This plate is the ground of a desktop motion platform. It carries six servo feet, an electronics tray and a switch holder. Origin at its centre, front toward −y, sizes in mm.

- Front pair of feet: M3 screws from below at (±39.3, −63.1), (±69.3, −63.1) and (±54.3, −43.6). The feet's front faces lie at y = −77.6. The same pattern repeats at 120° and 240°.
- These screws are 12 long, have 0.8 washers and must reach 5 into the feet.
- Tray: M3 screws at (±30, −18.5) and (±19.5, 38.2).
- Switch holder: M3 screws at (±6.5, 90); its panel lies at y = 96.
- Six stick-on pads, 12 across, at (±56, −70.2) and the same turns.
- Design load: each foot passes on 70 N, up or down, acting 27 outside its front face, and 19 N outward, 18 above the base.
- The whole product fits in 250 × 250.
- Indoor use; 10 a year.

The part is a flat sheet with holes, and ten a year justify no tooling, so it is laser cut from acrylic. The 3.4 mm screw holes are drilled afterwards, as our beam does not hold so small a hole in this thickness.

The outermost screws lie 93.7 mm from the centre. A 200 mm circle leaves 4.6 mm of material outside their holes. Three flats, 76.6 mm from the centre, still cover the pads, whose edges reach 76.2 mm; the feet overhang by 1 mm.

At 6 mm thick, the 12 mm screws reach 12 − 0.8 − 6 = 5.2 mm into the feet. The load acts 34 mm outside the pads and 21 mm above the plate's middle: 70 × 34 + 19 × 21 = 2.8 N m. Across a foot's 38 mm, less two holes, that is about 15 MPa, which acrylic carries for a short time. There is also a 42 mm hole in the centre.

CAD program (build123d, mm):

```python
"""Base plate."""

import math
from build123d import *

M3_CLEAR = 3.4
PLATE_R, FLAT_ANGLE, CENTRE_HOLE = 100, 80, 42
FLAT = PLATE_R * math.cos(math.radians(FLAT_ANGLE / 2))
FLAT_HALF = PLATE_R * math.sin(math.radians(FLAT_ANGLE / 2))
BASE_T = 6
SIDES = (0, 120, 240)
SERVO_W = 20
SERVO_X = FLAT_HALF - SERVO_W / 2
EAR_Y = FLAT + 1
LUG_X = 15
LUG_Y = 14.5
REAR_LUG_Y = 34
FOOT_HOLES = [(-LUG_X, LUG_Y), (LUG_X, LUG_Y), (0, REAR_LUG_Y)]
FRONT_POST = (30, -18.5)
REAR_POST = (19.5, 38.2)
POSTS = [(s * x, y) for x, y in (FRONT_POST, REAR_POST) for s in (-1, 1)]
HOLDER_Y = 96
HOLDER_L = 12
HOLDER_PITCH = 13
HOLDER_HOLES = [(s * HOLDER_PITCH / 2, HOLDER_Y - HOLDER_L / 2) for s in (-1, 1)]
LEGS = [(0, 1), (120, -1), (120, 1), (240, -1), (240, 1), (0, -1)]


def turned(angle, x, y, z=0):
    return Vector(x, y, z).rotate(Axis.Z, angle)


LUG_HOLES = [tuple(turned(side, hand * SERVO_X + x, y - EAR_Y))[:2] for side, hand in LEGS for x, y in FOOT_HOLES]
BASE_HOLES = LUG_HOLES + POSTS + HOLDER_HOLES


def plate_sketch(holes, hole_d):
    with BuildSketch() as plate:
        Circle(PLATE_R)
        with PolarLocations(FLAT, len(SIDES), start_angle=-90):
            Rectangle(PLATE_R, 2 * PLATE_R, align=(Align.MIN, Align.CENTER), mode=Mode.SUBTRACT)
        Circle(CENTRE_HOLE / 2, mode=Mode.SUBTRACT)
        with Locations(*holes):
            Circle(hole_d / 2, mode=Mode.SUBTRACT)
    return plate.sketch


with BuildPart() as base:
    extrude(plate_sketch(BASE_HOLES, M3_CLEAR), amount=BASE_T)

result = base.part
```
